Two rear posts help carry a delivery robot's two shelves; 4,000 a year, the same part left and right. Heights count from the post's foot, which stands on a 9.5 mm aluminium plate that is reachable from below.

Each shelf ends in a steel plate 0.6 mm from the post's front face. A hand knob with an M8 stud goes through it on the post's centreline, at 251.6 mm for the lower shelf and 651.6 for the upper. Both shelves must also sit 25 and 50 mm lower. With the knobs out, an M6 screw in the plate, 12 mm to one side and 25 mm above the knob, must slide along the post and catch the shelf at its lowest setting. It reaches 9 mm past the post's face.

A knob carries 270 N, or twice that under an uneven load. A stop adds 30 N a shelf, forward or back. The post ends below 698 mm and gets an end cap.

Constant section and several threads point to an extrusion: 6063-T6, 60 x 30 mm with 3 mm walls, cut to 693.5 mm.

A 3 mm wall is too thin for an M8 thread that is used often. The profile therefore has a pad behind the front face, which makes 12 mm of metal there. Six M8 threads, three a shelf at 25 mm, give the settings.

Beside the pad a hollow is left for the guide screw's tip. It runs in a milled slot 6.4 mm wide and 56 long, which allows the 6 mm screw exactly 50 mm of travel, and its lower end catches the shelf.

Two screw ports, 42 mm apart, run the whole length and are tapped M6 at both ends, for foot and cap. A stop bends the foot with 30 x (0.65 + 0.25) = 27 N m, under 6 MPa in the profile. Across its 15 mm half depth that pulls each screw with about 900 N.

Powder coating finishes it.

CAD program (OpenSCAD, mm):

```openscad
// Rear post: z = 0 is its foot, and its front face, toward the shelves, is +y.

$fn = 96;

SIDES = [1, -1];
PITCH_8 = 1.25;
CORE_6 = 5;
CORE_8 = 6.8;
THIN = 1.9;
SLAB = 9.53;
DECK_Z = 242;
POST_W = 60;
POST_D = 30;
POST_WALL = 3;
POST_PORT = 21;
POST_TOP = 945;
TRAY_Z = [550, 950];
TRAY_TRAVEL = 50;
KNOB_DROP = 45;
POST_PAD = [15, 12];  // inside each post, tapped for the knobs at every setting
TRAY_SETTINGS = 3;
// a screw in the shelf's end plate runs in a slot of the post, and catches the shelf while the knobs are out
GUIDE_X = 12;
GUIDE_DROP = 20;
GUIDE_D = 6;
SLOT_W = 6.4;
RACK_Z = DECK_Z + SLAB;
eps = 0.5;

length = POST_TOP - RACK_Z;
KNOB_Z = [for (z = TRAY_Z) z - THIN - KNOB_DROP];
SLOT_AT = [for (z = TRAY_Z) z - THIN - GUIDE_DROP - TRAY_TRAVEL / 2 - RACK_Z];
SLOT_L = TRAY_TRAVEL + GUIDE_D;

module oblong(w, h, r) {
    offset(r = r) square([w - 2 * r, h - 2 * r], center = true);
}

// A metric thread through so much material, in a hole drilled three pitches deeper.
module tapped_through(size, core, pitch, thickness) {
    tap_depth = thickness + 2 * pitch;
    deep = tap_depth + 3 * pitch;
    r = core / 2;
    rotate_extrude()
        polygon([
            [0, -eps], [size / 2, -eps], [size / 2, tap_depth],
            [r, tap_depth], [r, deep], [0, deep + r * tan(31)]
        ]);
}

module post_section() {
    difference() {
        union() {
            difference() {
                oblong(POST_W, POST_D, 2);
                oblong(POST_W - 2 * POST_WALL, POST_D - 2 * POST_WALL, 1);
            }
            translate([0, (POST_D - POST_PAD[1] - 1) / 2])
                oblong(POST_PAD[0], POST_PAD[1] - 1, 1.5);
            for (s = SIDES) {  // screw ports
                translate([s * (POST_PORT + 1.5), 0]) oblong(14, 11, 5);
                translate([s * (POST_PORT - 4.5), 0]) square([2, POST_D - 2], center = true);
            }
        }
        for (s = SIDES)
            translate([s * POST_PORT, 0]) circle(d = CORE_6);
    }
}

module guide_slot() {
    rotate([90, 0, 0])
        linear_extrude(POST_WALL + 2 * eps)
            hull()
                for (s = SIDES)
                    translate([0, s * (SLOT_L - SLOT_W) / 2]) circle(d = SLOT_W);
}

difference() {
    linear_extrude(length) post_section();

    for (z = SLOT_AT)
        translate([GUIDE_X, POST_D / 2 + eps, z]) guide_slot();

    // M6 threads in both ends of the screw ports
    for (s = SIDES, z = [-eps, length - 22])
        translate([s * POST_PORT, 0, z]) cylinder(d = 6, h = 22 + eps);

    // M8 threads for the knobs
    for (z = KNOB_Z, k = [0 : TRAY_SETTINGS - 1])
        translate([0, POST_D / 2, z - RACK_Z - k * TRAY_TRAVEL / (TRAY_SETTINGS - 1)])
            rotate([90, 0, 0])
                tapped_through(8, CORE_8, PITCH_8, POST_PAD[1]);
}
```
